- Two steel plates, each 4 mm thick, form a bell crank in a robot's suspension. This part holds them apart at a bolt.
- The plates' inner faces must be 22.2 mm apart, because a damper eye 22.0 mm wide swings between them.
- An M8 bolt with a plain shank passes through 8.2 mm holes in both plates and clamps them with 10 kN.
- Around the bolt, a circle of 30 mm is free of moving parts.
- The crank stands in the open, in splashes and dust.
- Sixteen a year are needed.

Only the length is critical: 22.2 mm leaves the damper's eye 0.2 mm of play. A plain turned sleeve gives that length with two faced ends.

The bore is 8.2 mm, like the holes in the plates, so the bolt lines everything up. The outside is 14 mm. With 0.5 mm chamfers on all edges, each end bears on a ring from 9.2 to 13 mm, which is 66 mm². The 10 kN clamp presses it with 151 MPa. Aluminium 6061-T6 stands that, but the full tightening of an 8.8 bolt, about 18 kN, would bring it close to its yield, so the torque has to be limited.

Aluminium turns quickly from bar and needs no coating. Where it touches the steel plates in the wet it may corrode, so it should be looked at during service.

CAD program (OpenSCAD, mm):

```openscad
// Crank spacer.

$fn = 96;

LEAD_IN = 0.5;
CRANK_GAP = 22.2;
PIN_8 = 8.2;
CRANK_SPACER_D = 14;

// A turned sleeve with a lead-in on each corner, outside and in the bore.
module crank_spacer() {
    outer = CRANK_SPACER_D / 2;
    bore = PIN_8 / 2;

    rotate_extrude()
        polygon([
            [outer - LEAD_IN, 0],
            [outer, LEAD_IN],
            [outer, CRANK_GAP - LEAD_IN],
            [outer - LEAD_IN, CRANK_GAP],
            [bore + LEAD_IN, CRANK_GAP],
            [bore, CRANK_GAP - LEAD_IN],
            [bore, LEAD_IN],
            [bore + LEAD_IN, 0]
        ]);
}

crank_spacer();
```
